An upright titanium pressure case, 116 mm in diameter, is held against a plate by two split collars; this is the removable half. From the case's axis, the fixed half stops 1 mm short of the centre plane, and two M8 screws run square to that plane, 67 mm to either side. Their 130 mm length must reach through an 8 mm threaded plate whose near face is 67 mm behind the axis. A 124 mm band on the case rests on the upper collar and puts up to 2.5 kN on this half. It works in the sea from −2 to 45 °C; 16 a year.

Acetal grips the case without metal rubbing on metal, takes up little water, and can be routed from 40 mm sheet. The band bears on half a ring about 4 mm wide: 2,500 N / 746 mm² = 3.4 MPa, which acetal carries easily.

The half begins 1 mm beyond the centre plane. With the fixed half that leaves a 2 mm gap, so the screws always pull on the case and never close the collar on itself. Its crown is 12 mm thick. The flat ears end 50 mm from the axis, where a 130 mm screw with its washer still passes right through the threaded plate. The 9 mm screw holes keep 4.5 mm of wall beside the case, and 9 mm fillets join ears and crown.

CAD program (FreeCAD, mm):

```python
"""Collar cap."""

import math
import FreeCAD as App
import Part
from FreeCAD import Vector

M8_CLEAR = 9
SPINE_W = 156
RELEASER_D = 116
COLLAR_H = 40
COLLAR_GAP, COLLAR_EAR, COLLAR_R, COLLAR_BOLT_Y = 1, 50, 70, 67
CORNER_R = 3
FILLET_R = 9

# the fillet between ear and collar touches the ear's flat and the outer circle
fillet_x = COLLAR_EAR + FILLET_R
fillet_y = math.sqrt((COLLAR_R + FILLET_R) ** 2 - fillet_x ** 2)
fillet_angle = math.atan2(fillet_y, fillet_x)
outer_x = COLLAR_R * math.cos(fillet_angle)
outer_y = COLLAR_R * math.sin(fillet_angle)
bore_y = math.sqrt((RELEASER_D / 2) ** 2 - COLLAR_GAP ** 2)


def ear(side):
    """Edges of one ear, from the bore to the outer circle."""
    def p(x, y):
        return Vector(x, side * y, 0)

    top = SPINE_W / 2
    corner_x, corner_y = COLLAR_EAR - CORNER_R, top - CORNER_R
    c = CORNER_R * math.sqrt(0.5)
    return [
        Part.LineSegment(p(COLLAR_GAP, bore_y), p(COLLAR_GAP, top)).toShape(),
        Part.LineSegment(p(COLLAR_GAP, top), p(corner_x, top)).toShape(),
        Part.Arc(p(corner_x, top), p(corner_x + c, corner_y + c), p(COLLAR_EAR, corner_y)).toShape(),
        Part.LineSegment(p(COLLAR_EAR, corner_y), p(COLLAR_EAR, fillet_y)).toShape(),
        Part.Arc(
            p(COLLAR_EAR, fillet_y),
            p(fillet_x - FILLET_R * math.cos(fillet_angle / 2), fillet_y - FILLET_R * math.sin(fillet_angle / 2)),
            p(outer_x, outer_y),
        ).toShape(),
    ]


def cross_hole(d, at, along):
    return Part.makeCylinder(d / 2, 400, at - along * 200, along)


outer = Part.Arc(Vector(outer_x, outer_y, 0), Vector(COLLAR_R, 0, 0), Vector(outer_x, -outer_y, 0)).toShape()
bore = Part.Arc(
    Vector(COLLAR_GAP, -bore_y, 0), Vector(RELEASER_D / 2, 0, 0), Vector(COLLAR_GAP, bore_y, 0)
).toShape()
plan = Part.Face(Part.Wire(ear(1) + [outer] + ear(-1)[::-1] + [bore]))

piece = plan.extrude(Vector(0, 0, COLLAR_H))
for side in (-1, 1):
    piece = piece.cut(cross_hole(M8_CLEAR, Vector(0, side * COLLAR_BOLT_Y, COLLAR_H / 2), Vector(1, 0, 0)))

result = piece
Part.show(result)
```
